The chassis of our mobile robot needs a top face on which the cabinet is bolted. Take the vehicle's centre as datum, x across and y along.

Below are four upright plates, 6 thick, with outer faces at x ±243 and y ±401; their tops are level, and your part ties them together. The cabinet's floor lies 10 mm above those tops. Its M10 screws come from above at (±150, ±381) and (±223, ±150), and nobody can hold a nut underneath.

Battery and electrics below are fitted and serviced from above. They fill x ±198 and y ±360, and must lift straight out. Cabinet, arm and payload weigh 240 kg together, and the stretched arm adds a tipping moment of 650 N m. One per vehicle, 100 a year.

Cabinet and arm hang on eight screws, and battery and electrics have to come out between them. That makes the part a flat ring: 486 × 802 outside, flush with the uprights, with an opening of 406 × 722. The opening clears the equipment by 5 mm at the sides and 1 mm at the ends.

It is laser cut from 10 mm S235, which fills the height given and welds to the uprights. The ring is 40 wide, so each M10 sits on its centre line, and the thread's edge stays 9 mm inside the upright's inner face, clear of the weld.

The holes are tapped through, since nuts can't be reached. Ten millimetres of thread is one diameter. If the two screws at x -150 alone held the tipping moment, 300 mm from the pair at x 150, each would see 650 / 0.3 / 2 = 1080 N, little for an M10.

The part in CadQuery (millimetres):

```python
"""Top frame. x and y start at the vehicle's centre, z at the ground; the uprights' tops lie at z = 305."""

import cadquery as cq


def grid(dx, dy, x=0, y=0):
    return [(x + a * dx / 2, y + b * dy / 2) for a in (-1, 1) for b in (-1, 1)]


CABINET_Z = 315
TOP_FRAME_T = 10
TOP_FRAME_W = 40
WEB_TOP = CABINET_Z - TOP_FRAME_T
WEB_X = 243
WEB_Y = 401
HATCH = (2 * (WEB_X - TOP_FRAME_W), 2 * (WEB_Y - TOP_FRAME_W), 6)  # battery, fuses and electrics are reached from the cabinet through it, and their heat rises
RAIL_X = 150
RAIL_BOLT_Y = WEB_Y - TOP_FRAME_W / 2
RAIL_BOLTS, FLOOR_BOLTS = grid(2 * RAIL_X, 2 * RAIL_BOLT_Y), grid(2 * WEB_X - TOP_FRAME_W, 300)

hatch = (
    cq.Workplane("XY", origin=(0, 0, WEB_TOP))
    .rect(HATCH[0], HATCH[1])
    .extrude(TOP_FRAME_T)
    .edges("|Z")
    .fillet(HATCH[2])
)

top = (
    cq.Workplane("XY", origin=(0, 0, WEB_TOP))
    .rect(2 * WEB_X, 2 * WEB_Y)
    .extrude(TOP_FRAME_T)
    .edges("|Z")
    .fillet(2)
    .cut(hatch)
    .faces(">Z")
    .workplane(origin=(0, 0, CABINET_Z))
    .pushPoints(RAIL_BOLTS + FLOOR_BOLTS)
    .hole(10)
)

result = top
```
